A board camera's lens is focused by turning its barrel in a thread. The barrel stands only 0.5 mm out of the camera's head, too little to grip, so it needs a ring to turn it by. Datum: the barrel's front face; distances along the lens axis, forward positive.

- Barrel: 12 mm in diameter, smooth at the front.
- Clear opening in front of the glass: at least 7.5 mm.
- The head's front has an 18 mm round opening, with its face at −0.5 mm. The ring turns in it without rubbing.
- The lens holder, 13 mm square, begins at −9 mm, and the ring must stay clear of it while focusing moves the barrel by 1 mm either way.
- It is turned by fingertip during set-up, then left alone.
- The head is white.
- 20 a year.

Fine grip flutes and a thin front lip on a part this small call for resin printing, in white to match the head.

The outside is 17.5 mm, which leaves 0.25 mm all round in the 18 mm opening. The ring is 6 mm long, from +2 to −4 mm, so it stands 2.5 mm proud of the head and keeps 5 mm from the lens holder, ample for focusing. A 12.2 mm bore from behind takes the barrel with room for glue. It ends in a 1 mm lip that rests on the barrel's face and sets the depth. The lip's opening is 8 mm, so it does not cut into the view.

Sixteen flutes, 0.6 mm deep, run the whole length and give a fingertip something to push against. The inward end of the focusing sets the ring's front. A ring that ends at the lip, at +1 mm, with a 1 mm chamfer stands just 0.5 mm proud there, all of it chamfer, and a fingertip finds hardly any flute to push. So a 1 mm rim runs on ahead of the lip to +2 mm, and the front edge has a chamfer of only 0.3 mm. With the barrel focused 1 mm inward, the ring then stands 1.5 mm proud, 1.2 mm of it full grip. The rim is open to 12 mm inside, 2 mm wider all round than the lip, which keeps it out of the view.

The part in CadQuery (millimetres):

```python
"""Focus ring. Z = 0 is the lip's front, 1 mm ahead of the barrel's front face; Z points forward."""

import cadquery as cq

FOCUS_D = 17.5
FOCUS_L = 6
FOCUS_RIM_D, FOCUS_RIM_L = 12, 1  # ahead of the lip, for grip when the barrel is focused inward
APERTURE_D = 8
FOCUS_FLUTES = 16
LENS_D = 12
LIP_L = 1

ring = (
    cq.Workplane("XY", origin=(0, 0, FOCUS_RIM_L))
    .circle(FOCUS_D / 2)
    .extrude(-FOCUS_L)
    .faces(">Z")
    .edges()
    .chamfer(0.3)
)
ring = (
    ring.faces(">Z")
    .workplane()
    .polarArray(FOCUS_D / 2 + 0.2, 0, 360, FOCUS_FLUTES)
    .circle(0.8)
    .cutBlind(-FOCUS_L)
)
ring = ring.faces(">Z").workplane().cboreHole(APERTURE_D, FOCUS_RIM_D, FOCUS_RIM_L)
ring = ring.faces("<Z").workplane().hole(LENS_D + 0.2, FOCUS_L - FOCUS_RIM_L - LIP_L)

result = ring
```
